- End segment of a prosthetic index or ring finger. Datum: its pivot; x along the finger, y to the gripping side.
- Pivot: a 3 mm pin through a metal tongue 6.4 mm wide. The tongue's corners sweep a radius of 6.7 mm. Bushes on the pin are 4.5 mm outside and 2 mm long.
- A rod, 3.2 mm thick with an eye of 2.9 mm radius, drives it by a 2.5 mm pin, 5.9 mm from the pivot at 48 degrees. Bushes there are 4 mm outside and 2.2 mm long.
- It turns from −2 to 105 degrees.
- The finger bends 20 degrees toward the grip at x = 25 and ends about 24 mm further on. A rubber pad, 13 mm wide, covers the gripping side from 9 mm before the bend.
- Rod load: up to 650 N. Sweat, moisture and knocks.
- 500 a year.

The rod's 650 N has to pass through two small cheeks. At the rod's pin they bear 650 / (2 × 4 × 2.2) = 37 MPa, against about 110 MPa for moist glass-filled nylon, so PA6-GF30 will do and is lighter than metal. At 500 a year, with a shape curved on all sides, it is injection moulded.

The segment is 11.2 mm wide. The fork is 6.8 mm wide at the pivot and opens with 0.6 degrees of draft, which leaves cheeks of 2.2 mm for the bushes. The fork's floor is relieved to 7 mm radius for the tongue. The bush holes are drilled and reamed after moulding, because their press fit needs a closer size than the mould gives.

A core of 6.5 x 6.5 mm runs from the fork into the shank to avoid a thick section that would sink. It stops 2.4 mm short of the pad's seat.

The seat follows the bend. A rib 4.4 mm wide stands up from it and keys the rubber against side loads.

CAD program (CadQuery, mm):

```python
"""Distal segment."""

import math
import cadquery as cq

KNUCKLE_SHUT = 84
FINGERS = {
    "index": ((-93, -3, 30), 4.5, 4.5, 25),
    "middle": ((-94, -4, 10), 1.5, 1.5, 31),
    "ring": ((-94, -4, -10), -1.5, -1.5, 25),
    "little": ((-93, -3, -30), -4.5, -4.5, 20),
}
PROXIMAL_L, ROD_L, DISTAL_CRANK, DISTAL_CRANK_ANGLE = 37, 38, 5.9, 48  # the middle joint turns 1.14 times the knuckle
GROUND, GROUND_ANGLE = 7, -60  # the rod's fixed pin
SIDE_PLAY = 0.1
PRINT_PLAY = 0.3
BUSH_D = 4.5
EYE_BUSH_D = 4
TONGUE_W = 6.4
SLOT_W = 3.5
SHOULDER = 4.5
SHOULDER_R = 2.2
ROD_NECK = 3.5
ROD_EYE = 2.9
DISTAL_W, DISTAL_R, DISTAL_LOBE, TIP_BEND, TIP_BEND_R = 11.2, 6, 3.7, 20, 30
PAD_START, PAD_SEAT, RIB_W, RIB_DEPTH, RIB_END = -9, -1.8, 4.4, 2.4, 17
DRAFT, SHANK_CORE, SHANK_WALL = 0.6, (6.5, 6.5, 1.5), 2.4  # glass-filled nylon, cored from the fork up to a wall behind the pad


def polar(r, angle, at=(0, 0)):
    return at[0] + r * math.cos(math.radians(angle)), at[1] + r * math.sin(math.radians(angle))


def heading(a, b):
    return math.degrees(math.atan2(b[1] - a[1], b[0] - a[0]))


ROD_PIN, CRANK_PIN = polar(GROUND, GROUND_ANGLE), polar(DISTAL_CRANK, DISTAL_CRANK_ANGLE)


def four_bar(knuckle):
    """The middle joint's angle and the rod's heading at a knuckle angle."""
    joint = polar(PROXIMAL_L, knuckle)
    span = math.dist(joint, ROD_PIN)
    crank = heading(ROD_PIN, joint) + math.degrees(math.acos((ROD_L**2 - span**2 - DISTAL_CRANK**2) / (2 * span * DISTAL_CRANK)))
    return crank - knuckle - DISTAL_CRANK_ANGLE, heading(ROD_PIN, polar(DISTAL_CRANK, crank, joint))


def belt(circles):
    """The outline that wraps circles (x, y, radius) anticlockwise; radius 0 is a corner."""
    runs = []
    for a, b in zip(circles, [*circles[1:], circles[0]]):
        out = heading(a, b) - math.degrees(math.acos((a[2] - b[2]) / math.dist(a[:2], b[:2])))
        runs.append((polar(a[2], out, a), polar(b[2], out, b), b[2]))
    w = cq.Workplane("XY").moveTo(*runs[0][0])
    for (_, end, r), following in zip(runs, [*runs[1:], runs[0]]):
        w = w.lineTo(*end)
        if r:
            w = w.tangentArcPoint(following[0], relative=False)
    return w.close()


def cross_section(z0, z1, low, high, n_high, n_low, mid):
    """Two half superellipses across X, from z0 to z1; heights count toward -Y."""
    z, half, edges = (z0 + z1) / 2, (z1 - z0) / 2, []
    for rise, power in ((high - mid, n_high), (low - mid, n_low)):
        turns = [k * math.pi / 400 for k in range(401)]
        fine = [
            cq.Vector(0, -mid - rise * round(math.sin(t), 12) ** (2 / power), z + half * math.copysign(abs(math.cos(t)) ** (2 / power), math.cos(t)))
            for t in turns
        ]
        run = [0]
        for a, b in zip(fine, fine[1:]):
            run.append(run[-1] + (b - a).Length)
        points, i = [fine[0]], 0
        for k in range(1, 12):
            s = run[-1] * k / 12
            while run[i + 1] <= s:
                i += 1
            points.append(fine[i] + (fine[i + 1] - fine[i]) * ((s - run[i]) / (run[i + 1] - run[i])))
        points.append(fine[-1])
        ways = [cq.Vector(0, -side * rise, 0).normalized() * (run[-1] / 12) for side in (1, -1)]
        edges.append(cq.Edge.makeSpline(points, tangents=ways, parameters=list(range(13)), scale=False))
    return cq.Wire.assembleEdges(edges)


def dome(row, depth):
    """Rows that close the far end over depth."""
    x, z0, z1, low, high, n_high, n_low, mid = row
    z, out = (z0 + z1) / 2, []
    for f in (1, 0.99, 0.97, 0.93, 0.87, 0.8, 0.7, 0.6, 0.5, 0.4, 0.3, 0.2, 0.12):
        out.append((x - depth * (1 - math.sqrt(1 - f * f)), z + (z0 - z) * f, z + (z1 - z) * f, mid + (low - mid) * f, mid + (high - mid) * f, n_high, n_low, mid))
    return out


def even(rows, count):
    """Rows at even steps, on curves that pass through the given ones and never overshoot them."""
    steps = [math.hypot(b[0] - a[0], max(abs(v - u) for u, v in zip(a[1:5], b[1:5]))) for a, b in zip(rows, rows[1:])]
    rates = [[(v - u) / h for u, v in zip(a, b)] for a, b, h in zip(rows, rows[1:], steps)]
    slopes = [rates[0], *([2 * p * q / (p + q) if p * q > 0 else 0 for p, q in zip(a, b)] for a, b in zip(rates, rates[1:])), rates[-1]]
    out = []
    for i in range(count):
        s, k = i * sum(steps) / (count - 1), 0
        while k < len(steps) - 1 and s > steps[k]:
            s, k = s - steps[k], k + 1
        t, h = s / steps[k], steps[k]
        out.append([(1 + 2 * t) * (1 - t) ** 2 * a + t * (1 - t) ** 2 * h * p + t * t * (3 - 2 * t) * b + t * t * (t - 1) * h * q for a, b, p, q in zip(rows[k], rows[k + 1], slopes[k], slopes[k + 1])])
    return out


def tip_spine(s):
    """The fingertip's middle line, with its fixed bend about s = 0."""
    half = TIP_BEND_R * math.radians(TIP_BEND) / 2
    on_arc = min(max(s, -half), half)
    turn = cq.Location((-half, TIP_BEND_R, 0), (0, 0, 1), math.degrees((on_arc + half) / TIP_BEND_R))
    return turn * cq.Location((s - on_arc, -TIP_BEND_R, 0))


def body(rows, depth, count):
    """A smooth solid through rows along the fingertip's middle line, with a domed end."""
    rows = [*rows[:-1], *dome(rows[-1], depth)]
    return cq.Workplane(obj=cq.Solid.makeLoft([cross_section(*r[1:]).moved(tip_spine(r[0])) for r in even(rows, count)]))


def tip_band(y0, y1, start, end, z):
    """The outline at height z of a band that follows the fingertip's bend, between two depths."""
    def edge(y):
        first = cq.Vector(start, y, z)
        corner = cq.Vector(-y * math.tan(math.radians(TIP_BEND / 2)), y, z)
        last = cq.Vector(*(tip_spine(end) * cq.Location((0, y, z))).toTuple()[0])
        back, on = (first - corner).normalized(), (last - corner).normalized()
        half, r = back.getAngle(on) / 2, TIP_BEND_R - y
        middle = corner + (back + on).normalized() * (r / math.sin(half) - r)
        return [first, corner + back * (r / math.tan(half)), middle, corner + on * (r / math.tan(half)), last]

    p = [*edge(y0), *edge(y1)[::-1]]
    line, arc = cq.Edge.makeLine, cq.Edge.makeThreePointArc
    return cq.Wire.assembleEdges([
        line(p[0], p[1]), arc(p[1], p[2], p[3]), line(p[3], p[4]), line(p[4], p[5]),
        line(p[5], p[6]), arc(p[6], p[7], p[8]), line(p[8], p[9]), line(p[9], p[0]),
    ])


def drafted_band(y0, y1, start, end, half_width, draft):
    """A solid band that widens by the draft angle on both sides of its middle plane."""
    sections = []
    for z in (-half_width, 0, half_width):
        grow = abs(z) * math.tan(math.radians(draft))
        sections.append(tip_band(y0 - grow, y1 + grow, start - grow, end + grow, z))
    return cq.Workplane(obj=cq.Solid.makeLoft(sections, True))


def pad_room(draft):
    """What the fingertip pad may fill: all beyond its seat, but the rib that keys it."""
    room = drafted_band(PAD_SEAT, 12, PAD_START, 30, 10, draft)
    rib = drafted_band(PAD_SEAT - 1, RIB_DEPTH, PAD_START - 1, RIB_END, RIB_W / 2, -draft)
    return room.cut(rib)


def fork_room(bend):
    """The inside of a distal segment: the fork, the room for the tongue's shoulders and the rod's eye, and the core of the shank."""
    middle, rod = four_bar(KNUCKLE_SHUT)
    cheek = [(x, TONGUE_W / 2 + 2 * SIDE_PLAY - x * math.tan(math.radians(DRAFT))) for x in (-8, 8)]
    cheeks = (
        cq.Workplane("XZ")
        .polyline([*((x, -z) for x, z in cheek), *cheek[::-1]])
        .close()
        .extrude(12, both=True)
    )
    fork = (
        cq.Workplane("XY")
        .polyline([(-8, -8), (5.9, -8), (5.9, 2), (6.6, 10), (-8, 10)])
        .close()
        .extrude(DISTAL_W / 2, both=True)
        .union(cq.Workplane("XY").circle(SHOULDER + SHOULDER_R + PRINT_PLAY).extrude(DISTAL_W / 2, both=True))
        .intersect(cheeks)
    )
    rod_room = belt([
        (*CRANK_PIN, ROD_EYE + PRINT_PLAY),
        (*polar(-7, rod - KNUCKLE_SHUT - middle, CRANK_PIN), ROD_NECK / 2 + PRINT_PLAY),
    ]).extrude(SLOT_W / 2 + SIDE_PLAY, both=True)
    length, width, r = SHANK_CORE
    core = (
        cq.Workplane("YZ")
        .placeSketch(cq.Sketch().rect(length, width).vertices().fillet(r))
        .extrude(bend + PAD_START - SHANK_WALL, taper=DRAFT)
        .faces(">X")
        .edges()
        .fillet(SHANK_WALL / 4)
    )
    return fork.union(rod_room).union(core)


def distal_form(bend):
    """A distal segment without its holes."""
    rows = (
        (-bend - 7, -6.1, 6.1, -9.5, 5.9, 3.4, 5.5, 0),
        (-bend + 5.5, -6.1, 6.1, -9.3, 5.8, 3.2, 5.5, 0),
        (-bend + 12, -6, 6, -5.8, 5.6, 2.8, 2.8, 0),
        (5, -5.5, 5.5, -5, 5.4, 2.6, 2.6, 1),
        (23, -5.5, 5.5, -4, 5, 2.4, 2.4, 1.4),
    )
    side = belt([(0, 0, DISTAL_R), (14, -7, 0), (70, -7, 0), (70, 25, 0), (11, 7.2, 0), (*CRANK_PIN, DISTAL_LOBE)])
    return (
        body(rows, 6, 32)
        .translate((bend, 0, 0))
        .intersect(side.extrude(DISTAL_W / 2, both=True, taper=DRAFT))
        .cut(pad_room(DRAFT).translate((bend, 0, 0)))
        .cut(fork_room(bend))
    )


finger = "index"

bores = (
    cq.Workplane("XY")
    .circle(BUSH_D / 2)
    .moveTo(*CRANK_PIN)
    .circle(EYE_BUSH_D / 2)
    .extrude(DISTAL_W, both=True)
)

result = distal_form(FINGERS[finger][3]).cut(bores)
```
